- Gives the lowest ring of a valve's V-packing a firm foot, and spreads its lips as the packing is squeezed.
- Below: a retainer with its top face 67 mm above the ball's centre, broken by two notches 6 mm wide.
- Above: V-rings 25 × 40 with a 90° hollow underneath; the lowest ring's lips start at 68.
- Round it: a 40 mm box. Through it: a 24.9 mm stem that turns and must not be touched.
- It must drop in and lift out by hand.
- Up to 150 °C, normally dry; 1,000 a year.

Soft packing would creep into the retainer's notches, so a solid ring has to cover them. It is stainless 316, turned from tube with the ridge outward, drilled, tapped and parted off, all from one end.

The base is 1 mm thick, which puts the lips at 68. On it stands a 90° ridge, 3.8 mm high, with its crest 32.5 mm across, midway between stem and box. It fills the ring's hollow and pushes both lips outward evenly.

The bore is 25.5 mm, 0.3 mm clear of the stem all round. The outside is 39.8 mm, 0.1 mm clear of the box: loose enough to slide out, close enough to keep packing from squeezing past.

Its crest lies 14 mm down the box, in a gap under 8 mm wide between stem and wall; a plain ring would give nothing to grip there, and a magnet doesn't hold 316. So it has two M3 holes, tapped right through at the crest and opposite each other. Two M3 × 30 screws, turned in as far as its underside, stand 11 mm above the box and draw it out by hand. It goes in with the holes clear of the notches, so that the retainer closes them below; packing that has crept into them is picked out before the screws go in.

The model, in build123d:

```python
"""Packing washer. Covers the retainer's notches; its ridge spreads the lowest chevron.

z = 0 is its underside, 67 mm above the ball's centre.
"""

from math import radians, tan
from build123d import *

PLAY = 0.1
STEM_D = 25
SHANK_D = STEM_D - PLAY
BOX_D = 40
NOSE_D = BOX_D - 0.2
PACKING_R = (BOX_D + SHANK_D) / 4
VEE_ANGLE = 90
WASHER_T = 1
VEE_SLOPE = 1 / tan(radians(VEE_ANGLE / 2))
VEE = (BOX_D - SHANK_D) / 4 * VEE_SLOPE
GLAND_BORE = 25.5
M3 = 3  # tapped holes for draw screws, drawn at the thread's full diameter

inner, outer = [(d / 2, WASHER_T + VEE - abs(d / 2 - PACKING_R) * VEE_SLOPE) for d in (GLAND_BORE, NOSE_D)]
with BuildPart() as washer:
    with BuildSketch(Plane.XZ):
        Polygon((GLAND_BORE / 2, 0), (NOSE_D / 2, 0), outer, (PACKING_R, WASHER_T + VEE), inner, align=None)
    revolve(axis=Axis.Z)
    with PolarLocations(PACKING_R, 2, 90):  # clear of the retainer's notches, which lie along x
        Hole(M3 / 2)

result = washer.part
```
